A robot arm stands on a cabinet, and this part ties its foot to the frame. From the arm's axis and the part's top face: the foot is 149 mm across and has four M8 screws on a 132 mm circle, at 45° to the machine's length, which reach 19 mm below a 3 mm deck sheet that lies between. Two 8 mm dowels on the same circle, in line with the length, locate it. Ahead and behind run two beams 30 mm wide, their facing sides 168 mm apart and their tops level with the part. M6 screws come through them 15 mm below the top, 22 and 62 mm to either side, and stand out by 14 mm. The arm tilts the foot with up to 150 N m, and any give here is magnified at the tool. One per machine, 100 a year.

Stiffness and deep threads from three directions call for a solid block: 6061-T6 plate 25.4 mm thick, milled to 168 x 146 mm so that it just fills the gap between the beams.

The foot's M8 threads are cut in the plate itself, and 19 mm of engagement is ample. At 150 N m the two far screws pull with 150/(2 x 0.121) = 620 N each. The beams are 198 mm apart between centres, so they take 760 N each, or 190 N for each of the four M6 screws at an end. Tilted sideways, the foot loads each end with 75 N m, and the outer screws there take 75 x 0.062/(2 x (0.022² + 0.062²)) = 540 N each. Tightened to 6 kN, a screw holds 0.15 x 6000 = 900 N by friction. Those threads are 16 mm deep.

Dowel holes are reamed 11 mm deep for a press fit, so the pins stay when the arm comes off. An 80 mm bore in the middle takes out 0.34 kg.

CAD program (build123d, mm):

```python
"""Arm plate."""

from build123d import *

PITCH = {2: 0.4, 2.5: 0.45, 3: 0.5, 4: 0.7, 5: 0.8, 6: 1, 8: 1.25, 12: 1.5, 16: 1.5, 22: 1.5}
SNUG = 0.02
HANGING = (Align.CENTER, Align.CENTER, Align.MAX)
REAMER_RUN = 0.6
FOOT_CIRCLE = 132
FOOT_DOWEL = 8
PROFILE = 30
ARM_PLATE, ARM_PLATE_BORE, ARM_PLATE_SCREWS = (168, 146, 25.4), 80, (-62, -22, 22, 62)


def tapped(size, depth):
    """A blind thread with its tap drill's run-out."""
    sunk(size, depth)
    sunk(round(size - PITCH[size] + 0.001, 1 if size > 3 else 2), depth + 2 * PITCH[size])


def reamed(d, depth):
    """A blind dowel hole with its drill's run-out."""
    sunk(d, depth)
    sunk(round(d - 0.2, 1), depth + REAMER_RUN)


def sunk(d, depth):
    Cylinder(d / 2, depth, align=HANGING, mode=Mode.SUBTRACT)


def circle_of(d, count, z=0):
    """Places on a bolt circle, half a step off the x axis."""
    return [Rot(0, 0, 360 * (k + 0.5) / count) * Pos(d / 2, 0, z) for k in range(count)]


with BuildPart() as plate:
    Box(*ARM_PLATE, align=HANGING)
    with Locations(circle_of(FOOT_CIRCLE, 4)):
        Hole(4)
    with Locations([(s * FOOT_CIRCLE / 2, 0, 0) for s in (-1, 1)]):
        reamed(FOOT_DOWEL - SNUG, 11)
    with Locations([Pos(s * ARM_PLATE[0] / 2, y, -PROFILE / 2) * Rot(0, s * 90, 0) for s in (-1, 1) for y in ARM_PLATE_SCREWS]):
        tapped(6, 16)
    Hole(ARM_PLATE_BORE / 2)

result = plate.part
```
